- An unmanned helicopter carries a short level bar below each main frame tube. This part hangs that bar from the tube; each bar has two.
- Above: the underside of a 25 mm square steel tube, taken as datum.
- Below: the top of another 25 mm square steel tube, 125 mm down and parallel to the first.
- Load on the worse one: 0.8 kN along its length, and 335 N sideways at the lower tube's axis when the payload swings.
- It sits near a hot silencer, in the open under the body.
- The joint is permanent. Yearly need: 200.

Sideways bending decides here, since the post stands out from the upper tube like a bracket. The lever to the lower tube's axis is 137.5 mm, so the moment is 335 × 0.1375 = 46 N m. A 25 mm square tube with a 1.5 mm wall has a section modulus of 974 mm³, which gives 47 MPa. S355 takes that easily and welds well; plastic or a bonded joint would not suit the heat.

Matching the neighbours' 25 mm width puts all the outer faces in line. The post is a plain 125 mm length with two square saw cuts. It needs no holes, and it can't be fitted the wrong way round.

The model, in FreeCAD:

```python
"""Drop post. z = 0 is its upper end, on the underside of the upper tube, and z runs down as fitted."""

import FreeCAD as App
import Part
from FreeCAD import Vector

TUBE = (25, 1.5, 3)
LOW_Z = 562.5
SUB_Z = 412.5


def rounded_bar(side, corner, length):
    """A square bar along z from 0, with its long edges rounded."""
    bar = Part.makeBox(side, side, length, Vector(-side / 2, -side / 2, 0))
    long_edges = [e for e in bar.Edges if e.BoundBox.ZLength > length / 2]
    return bar.makeFillet(corner, long_edges)


def square_tube(size, length):
    """Along z from 0."""
    side, wall, corner = size
    outside = rounded_bar(side, corner, length)
    inside = rounded_bar(side - 2 * wall, corner - wall, length)
    return outside.cut(inside)


length = LOW_Z - SUB_Z - TUBE[0]
size = TUBE

result = square_tube(size, length)
Part.show(result)
```
